Design the rotor that moves coolant through a diesel engine. It draws along the axis and throws outward into a volute in the block. All distances run toward the inlet from the rear face of its steel hub insert.

- Insert, moulded in: 18 mm diameter from 0 to 2 mm, 20 mm knurled to 10 mm, 15 mm to 13.5 mm. It grows by 0.13% when pressed on the shaft.
- Fitting: it must pass a 74.5 mm bore.
- Block wall in front: a cone, at 8.9 mm on 80 mm diameter and 27.7 mm on 40 mm. Running gap 0.2 to 1.7 mm, with 0.25 mm of axial error and 0.1 mm of play to allow for.
- Fixed housing behind: at -0.5 mm, outside 64 mm diameter. A 29 mm seal ring ends at -1.5 mm.
- Duty: 180 l/min at 1.3 bar and 5,000 rpm, clockwise seen from the inlet; 10 Nm at a cold start.
- Half glycol, -40 to 110 °C.
- Quantity: 40,000 a year.

Hot glycol attacks nylon, so I use PPS with 40% glass, injected round the insert. A diaphragm gate at the hub leaves no weld line where the insert stretches the resin.

At 73 mm the tip speed is 19 m/s. That gives ρu² of 3.8 bar, and about half should be usable; the flow is to be tested. Seven flat vanes stand 18.5 mm off the axis and so lean back 30° at the rim. They are 2.6 mm thick at the base with 1° of draft, and the mould opens along the axis without slides.

Their front edges slope with the block's cone. The gap is about 0.6 mm at both ends and 1.2 mm halfway, because a straight edge on an offset vane sweeps a hollow curve.

The disc is 2.5 mm thick and runs 1.5 mm from the housing. A cone on its front turns the flow outward. The back is dished to match, which keeps that wall near 2.7 mm so that it cools evenly.

The part in build123d (millimetres):

```python
"""Impeller. Heights are from the back of its disc, with z toward the inlet; the insert's rear face is at z = -1."""

import math
from build123d import *

IMPELLER_D, DISC_T, MOULD_DRAFT = 73, 2.5, 1
CONE_D, CONE_H, HUB_D, HUB_H = 54, 10, 24, 12.5
BACK_HUB_D, HUB_BACK, DISH_DEPTH = 26, -1, 6.5  # the hub behind the cone
VANES, VANE_PHASE, VANE_OFFSET, VANE_T = 7, 38.7, 18.5, 2.6
TIP_H, PEAK_H, PEAK_AT, HEEL_AT, PEAK_ROUND = 10, 26.5, 7.5, -3.5, 3.5  # "at": along the vane from its point nearest the axis
TIP_AT = math.sqrt((IMPELLER_D / 2) ** 2 - VANE_OFFSET ** 2)
VANE_ROUND, ROOT_FILLET, CONE_BLEND = 0.6, 0.8, 10
INSERT_NOSE_D = 15
INSERT_NOSE_L = 3.5
INSERT_D, INSERT_TAIL_D, INSERT_TAIL_L, INSERT_ROUND = 20, 18, 2, 0.8  # knurled body and its plain tail


def tan(degrees):
    return math.tan(math.radians(degrees))


def turned(points):
    """A solid of revolution about z from (radius, z) points."""
    with BuildPart() as solid:
        with BuildSketch(Plane.XZ):
            Polygon(*points, align=None)
        revolve(axis=Axis.Z)
    return solid.part


def rim(part, radius, z):
    """The round edge of that radius at that height."""
    return part.edges().filter_by(GeomType.CIRCLE).filter_by(lambda e: abs(e.radius - radius) < 0.01 and abs(e.arc_center.Z - z) < 0.01)


def insert_outside():
    nose, body, tail = INSERT_NOSE_D / 2, INSERT_D / 2, INSERT_TAIL_D / 2
    back, front = HUB_BACK + INSERT_TAIL_L, HUB_H - INSERT_NOSE_L
    with BuildPart() as outside:
        add(turned([(0, HUB_BACK), (tail, HUB_BACK), (tail, back), (body, back), (body, front), (nose, front), (nose, HUB_H), (0, HUB_H)]))
        fillet(rim(outside, body, back) + rim(outside, body, front), INSERT_ROUND)
    return outside.part


def vane():
    """A flat, drafted blade that stands off the axis; its front edge follows the cone of the block."""
    past = TIP_AT + VANE_T
    with BuildPart() as blade:
        with BuildSketch(Plane.YZ.offset(VANE_OFFSET)) as side:
            Polygon((HEEL_AT, 0), (past, 0), (past, TIP_H - VANE_T * (PEAK_H - TIP_H) / (TIP_AT - PEAK_AT)), (PEAK_AT, PEAK_H), (HEEL_AT, DISC_T), align=None)
            fillet(side.vertices().sort_by(Axis.Y)[-1], PEAK_ROUND)
        extrude(amount=VANE_T, both=True)
        with BuildSketch():
            with Locations((VANE_OFFSET, 0)):
                Rectangle(VANE_T, 2 * IMPELLER_D)
        extrude(amount=PEAK_H, taper=MOULD_DRAFT, mode=Mode.INTERSECT)
        fillet(blade.edges().filter_by(lambda e: e.length > VANE_T and min(v.Z for v in e.vertices()) > 1), VANE_ROUND)
    return blade.part


def back_hub_r(z):
    return BACK_HUB_D / 2 - (DISH_DEPTH - z) * tan(MOULD_DRAFT)


def impeller_dish():
    """The hollow behind the cone, which keeps the wall even."""
    with BuildPart() as dish:
        add(turned([(back_hub_r(0), 0), (CONE_D / 2 - 1, 0), (BACK_HUB_D / 2, DISH_DEPTH)]))
        fillet(rim(dish, BACK_HUB_D / 2, DISH_DEPTH), ROOT_FILLET)
    return dish.part


r, hub_top = IMPELLER_D / 2, HUB_D / 2 - (HUB_H - CONE_H) * tan(MOULD_DRAFT)
blade, past = vane(), r + 2 * DISC_T
with BuildPart() as impeller:
    add(turned([(0, 0), (past, 0), (past, DISC_T), (CONE_D / 2, DISC_T), (HUB_D / 2, CONE_H), (hub_top, HUB_H), (0, HUB_H)]))
    fillet(rim(impeller, CONE_D / 2, DISC_T), CONE_BLEND)
    fillet(rim(impeller, HUB_D / 2, CONE_H) + rim(impeller, hub_top, HUB_H), ROOT_FILLET)
    with PolarLocations(0, VANES, VANE_PHASE):
        add(blade)
    fillet(impeller.edges(Select.NEW).filter_by(lambda e: min(v.Z for v in e.vertices()) > 1), ROOT_FILLET)
    with BuildSketch():  # one drafted rim for the disc and the vanes' tips
        Circle(r)
    extrude(amount=PEAK_H, taper=MOULD_DRAFT, mode=Mode.INTERSECT)
    add(impeller_dish(), mode=Mode.SUBTRACT)
    add(turned([(0, HUB_BACK), (back_hub_r(HUB_BACK), HUB_BACK), (back_hub_r(0), 0), (0, 0)]))
    add(insert_outside(), mode=Mode.SUBTRACT)

result = impeller.part
```
